Our carton gripper hangs on a tube under a robot's tool flange. You're designing the joint at the tube's upper end, 400 a year.

The robot's side is ISO 9409-1-63-4-M6: a 40 mm pilot bore, four M6 threads on a 63 mm circle at 45°, and a 6 mm dowel on the same circle at 0° that stands 8 mm out of the face. The tube is aluminium, 45 mm outside with a 4 mm wall, and is welded to your piece on the same axis. The screws are driven from the tube's side, with a long key parallel to it.

If the robot holds a 20 kg carton out sideways, the joint bends with 75 Nm. Keep it light, because it rides at the end of a 1.6 m arm.

Everything but the holes is round about one axis, so I turn it from 6061, which welds to the tube, and drill it in a jig.

A spigot of 39.9 mm, 4 mm high, centres it in the robot's pilot bore. Behind, a socket of 45.3 mm, 10 mm deep, holds the tube square while it is welded. The bore through the spigot is 34 mm, which saves weight and leaves a shoulder for the tube's end.

The outside is 80 mm. M6 heads on the 63 mm circle reach 36.5 mm from the axis, inside the rim, and leave 4 mm to the tube for the fillet weld. The dowel's hole is 9 mm deep for its 8 mm.

Under 75 Nm the flange pivots on its rim, 62 mm from the far pair of screws, so each pulls about 600 N. That is light for M6. The flange is 20 mm thick.

The model, in FreeCAD:

```python
"""Extension flange."""

import math

import FreeCAD as App
import Part
from FreeCAD import Vector

EDGE = 0.5  # lead-in chamfer of turned pieces
SLIP = 0.1  # a spigot's play in a milled bore
CLEARANCE = {3: 3.4, 4: 4.5, 5: 5.5, 6: 6.6, 8: 9, 10: 11, 12: 13.5, 16: 17.5}
FLANGE_CIRCLE = 63
FLANGE_PILOT = 40
FLANGE_DOWEL = 6
EXTENSION_TUBE_D = 45
EXTENSION_FLANGE_D, EXTENSION_FLANGE_T, EXTENSION_SEAT, EXTENSION_PILOT = 80, 20, 10, 4
UP, DOWN = Vector(0, 0, 1), Vector(0, 0, -1)


def polar(r, angle, z=0):
    return Vector(r * math.cos(math.radians(angle)), r * math.sin(math.radians(angle)), z)


def circle_of(d, count, z=0, start=0):
    return [polar(d / 2, start + 360 * k / count, z) for k in range(count)]


def plain(points, along, d, depth):
    return [bore_shape(p, along, d, depth) for p in points]


def clear(points, along, screw, wall):
    """Clearance holes through a wall."""
    return plain(points, along, CLEARANCE[screw], wall + 0.5)


def bore_shape(at, along, d, depth):
    r = d / 2
    shank = Part.makeCylinder(r, depth + 0.01, at - along * 0.01, along)
    tip = Part.makeCone(r, 0, 0.6 * r, at + along * depth, along)
    return shank.fuse(tip)


def flange_screws(z):
    return circle_of(FLANGE_CIRCLE, 4, z, 45)


def extension_section():
    """Half section, drawn upside down: the face on the robot is at z = 0, and +z points down along the tube."""
    t = EXTENSION_FLANGE_T
    bottom = -EXTENSION_PILOT
    seat = t - EXTENSION_SEAT
    pilot = (FLANGE_PILOT - SLIP) / 2
    rim = EXTENSION_FLANGE_D / 2
    bore = (FLANGE_PILOT - 6) / 2
    socket = (EXTENSION_TUBE_D + 0.3) / 2
    outline = [
        (pilot - EDGE, bottom), (pilot, bottom + EDGE),
        (pilot, 0),
        (rim - EDGE, 0), (rim, EDGE),
        (rim, t - EDGE), (rim - EDGE, t),
        (socket + EDGE, t), (socket, t - EDGE),
        (socket, seat),
        (bore + EDGE, seat), (bore, seat - EDGE),
        (bore, bottom + EDGE), (bore + EDGE, bottom),
    ]
    points = [Vector(r, 0, z) for r, z in outline]
    return Part.Face(Part.makePolygon(points + points[:1]))


def make_extension_flange():
    t = EXTENSION_FLANGE_T
    flange = extension_section().revolve(Vector(0, 0, 0), UP, 360)
    holes = clear(flange_screws(t), DOWN, 6, t)
    holes += plain([Vector(FLANGE_CIRCLE / 2, 0, 0)], UP, FLANGE_DOWEL + 0.1, 9)
    return flange.cut(holes).removeSplitter()


result = make_extension_flange()
Part.show(result)
```
